- Top plate of a perforating die: it joins punches, springs and guide bushes to the press ram. 20 a year, no patterns.
- Datum: centre of underside; x right, y back, mm.
- Ram: flat, clamps at front and back edges. Footprint within 900 × 270.
- Punch plates below: 170 wide, x -390 to 305. M10 screws (-328/-244/-148/226,0), (-112,70), (-100,-70), (-58,-32), (-25,32), (158,-68), (166,68), (-256/-187/98,±64), (6,±70), (58,±32); 10 mm dowels (-240/245,±51).
- Stripper bolts: shoulder 12 × 60, head 18 × 9, at (-372,0), (-58,-57), (-35,57), (-315/-215/70/225,±57). Stripper hangs 42 below, rises 5.5.
- Springs, 63.1 long when bottomed on seats 39.5 below: 40 mm holes (-89/-23,-40), (280,0), (243,±23); 50 mm holes (-80,44), (-190,±27), (-138/27/130/190,±44).
- Bushes: 53.9 diameter, 39.5 above underside, (350,±80).
- Stop blocks: 30 diameter, meet the underside at (-286/340,±20).
- Load: 770 kN over 356 × 32 around (40,0), plus 106 kN from springs.
- Service: hoist and turn the 102 kg half; its centre of mass is at x = -20.

Ram and punch plates squeeze this plate between flat faces, so it hardly bends. Behind the punches it sees 770,000 ÷ (356 × 32) = 68 N/mm², which unhardened C45 carries. It is milled from plate and stress-relieved after pocketing, then ground, so that it stays flat against the ram.

At 780 × 240 mm it leaves 35 mm beyond the punch plates at front and back for the ram clamps, and 13 mm of wall outside the bush seats. The 40 mm thickness keeps the bushes 0.5 mm below the ram face. The seats are 54 mm, which leaves 0.1 mm on the diameter for retaining compound.

Spring pockets are 63.1 - 39.5 = 23.6 mm deep. Stripper bolt heads seat 60 - 42 = 18 mm above the underside, in 22 mm counterbores. After rising 5.5 mm they are still 7.5 mm below the ram.

The dowel holes are reamed through the punch plate, so the two need no matched positions. M12 threads at x = -110 and 70, 90 mm either side of the centre of mass, lift the half level. Two more in the back edge turn it over.

The model, in CadQuery:

```python
"""Upper shoe. Its top is ground flat for the ram, which holds it by strap clamps."""

import cadquery as cq

SHOE_L, SHOE_W = 780, 240
UPPER_T, LOWER_T, DAYLIGHT = 40, 40, 102
RISER_H = 90
CORNER, EDGE, MOUTH = 1.5, 1, 0.5  # chamfers of upright corners, edges, and the mouths of holes; spring pockets have none
SHEET_T = 2
DIE_T, STRIPPER_T = 35, 25
BACKING_T = 9.5
PUNCH_L, STAGGER, ENTRY = 56, 0.5, 1.5
SCREW_CLEAR = 11
CBORE_D, CBORE_DEPTH = 17, 14
TAP_DEPTH = 22
CORE_DEPTH = 26
DOWEL_D = 10
HOIST_D, HOIST_CORE = 12, 10.2
UPPER_HOIST_XS = (-110, 70)
BOLT_L = 60
BOLT_CLEAR, BOLT_CBORE_D, BOLT_Y = 13, 19, 57
SPRING_D = 40
LARGE_SPRING_D = 50
SPRING_FREE, SPRING_SQUEEZE = 76, 12.9  # 17 % at the bottom of the stroke, the limit for long life
SPRING_SEAT = 3
PILLAR_X, PILLAR_Y = 350, 80
BUSH_D = 54
LOWER_TOP = RISER_H + LOWER_T
DIE_TOP = LOWER_TOP + DIE_T
STRIPPER_TOP = DIE_TOP + STRIPPER_T
UPPER_Z = LOWER_TOP + DAYLIGHT
TOP = UPPER_Z + UPPER_T
BACKING_Z = UPPER_Z - BACKING_T
BOLT_CBORE_DEPTH = TOP - STRIPPER_TOP - BOLT_L
SPRING_Z = STRIPPER_TOP - SPRING_SEAT
RAM_DOWN = BACKING_Z - (PUNCH_L - STAGGER) - DIE_TOP + ENTRY
SPRING_L = SPRING_FREE - SPRING_SQUEEZE + RAM_DOWN + SHEET_T
SPRING_POCKET_DEPTH = SPRING_Z + SPRING_L - UPPER_Z


def pairs(xs, y):
    """Places on both sides of the centre line."""
    return [(x, side * y) for x in xs for side in (-1, 1)]


PILLARS = pairs([PILLAR_X], PILLAR_Y)
HOLDER_SCREWS = ([(-328, 0), (-244, 0), (-148, 0), (-112, 70), (-100, -70), (-58, -32), (-25, 32), (158, -68), (166, 68)]
                 + pairs([-256, -187, 98], 64) + pairs([6], 70) + pairs([58], 32)
                 + [(226, 0)])  # holds the right end of the punch field against the stripping force
HOLDER_DOWELS = pairs([-240, 245], 51)
BOLTS = [(-372, 0), (-58, -BOLT_Y), (-35, BOLT_Y)] + pairs([-315, -215, 70, 225], BOLT_Y)
SPRINGS = [(-89, -40), (-23, -40), (280, 0)] + pairs([243], 23)
LARGE_SPRINGS = [(-80, 44)] + pairs([-190], 27) + pairs([-138, 27, 130, 190], 44)
SPRING_HOLES = [(SPRINGS, SPRING_D), (LARGE_SPRINGS, LARGE_SPRING_D)]
UPPER_HOISTS = [(x, 0) for x in UPPER_HOIST_XS]


def slab(length, width, thick):
    """A plate, chamfered at its corners and round its underside and top."""
    blank = cq.Workplane("XY").box(length, width, thick, centered=(True, True, False))
    outline = blank.edges("|Z").chamfer(CORNER)
    return blank.faces("<Z or >Z").edges().chamfer(EDGE).intersect(outline)


def chamfered_holes(body, face, places, d, depth=None, mouth=MOUTH):
    return body.copyWorkplane(face).pushPoints(places).cskHole(d, d + 2 * mouth, 90, depth)


def counterbores(body, face, places, clear=SCREW_CLEAR, d=CBORE_D, depth=CBORE_DEPTH):
    body = chamfered_holes(body, face, places, d, depth)
    return body.copyWorkplane(face).pushPoints(places).hole(clear)


def blind_threads(body, face, places, d, core, depth=TAP_DEPTH, core_depth=CORE_DEPTH):
    body = chamfered_holes(body, face, places, d, depth)
    return body.copyWorkplane(face).pushPoints(places).hole(core, core_depth)


underside = cq.Workplane("XY")
top = cq.Workplane("XY", origin=(0, 0, UPPER_T))
back = cq.Workplane(cq.Plane(origin=(0, SHOE_W / 2, UPPER_T / 2), xDir=(1, 0, 0), normal=(0, 1, 0)))

shoe = slab(SHOE_L, SHOE_W, UPPER_T)
shoe = counterbores(shoe, top, HOLDER_SCREWS)
shoe = counterbores(shoe, top, BOLTS, BOLT_CLEAR, BOLT_CBORE_D, BOLT_CBORE_DEPTH)
shoe = chamfered_holes(shoe, top, HOLDER_DOWELS, DOWEL_D)
shoe = chamfered_holes(shoe, top, PILLARS, BUSH_D)
for places, d in SPRING_HOLES:
    shoe = shoe.copyWorkplane(underside).pushPoints(places).circle(d / 2).cutBlind(SPRING_POCKET_DEPTH)
shoe = blind_threads(shoe, top, UPPER_HOISTS, HOIST_D, HOIST_CORE)
shoe = blind_threads(shoe, back, UPPER_HOISTS, HOIST_D, HOIST_CORE)  # two more in its back turn the half over

result = shoe
```
